Inside the edge of a bin shed's sheet door, this part backs the thin flange where a hinge is bolted on. The flange is 0.6 mm steel. Measured from the door's outer skin, its flat inside runs from 1.2 to 13.8 mm, between two bends. The hinge leaf outside is 60 mm long and has three M4 bolts, 23 mm apart, on a line 6.9 mm from the skin; their nuts come on this part. The 4 kg door pulls its upper hinge off the flange with 19 N. Swung right back against its post, it also levers the hinge hard. Rain reaches the place. Each door has two, so 6,000 a year.

The flange is far thinner than the hinge, and would bend right beside the leaf. A flat strip of 304 stainless, 1.5 mm thick, clamps it from inside and spreads the load.

At 120 mm the strip is twice as long as the leaf, so twice the length of flange shares the bending. Its 11 mm width is nearly all there is: the bolts are 5.7 mm from the nearer bend, so a strip centred on them can be 11.4 mm wide at most.

Three 4.5 mm holes match the leaf. The plate is laser cut with 2 mm corners and tumbled.

It does not make the door proof against abuse. I estimate that about 13 N at the free edge, with the door folded back on its post, still leaves a set in the flange. That is to be tested.

CAD program (CadQuery, mm):

```python
"""Hinge plate."""

import cadquery as cq

CLEAR = {4: 4.5, 5: 5.5, 6: 6.6, 10: 10.5}
CORNER_R = 2
PLATE_T = 1.5
LEAF_SCREWS = (-23, 0, 23)
HINGE_PLATE = (120, 11)  # it backs the door's flange at each hinge
size = HINGE_PLATE
t = PLATE_T
m = 4
holes = LEAF_SCREWS

plate = (
    cq.Workplane("XY")
    .rect(*size)
    .extrude(t)
    .edges("|Z")
    .fillet(CORNER_R)
    .faces(">Z")
    .workplane(origin=(0, 0, t))
    .pushPoints([(x, 0) for x in holes])
    .hole(CLEAR[m])
)

result = plate
```
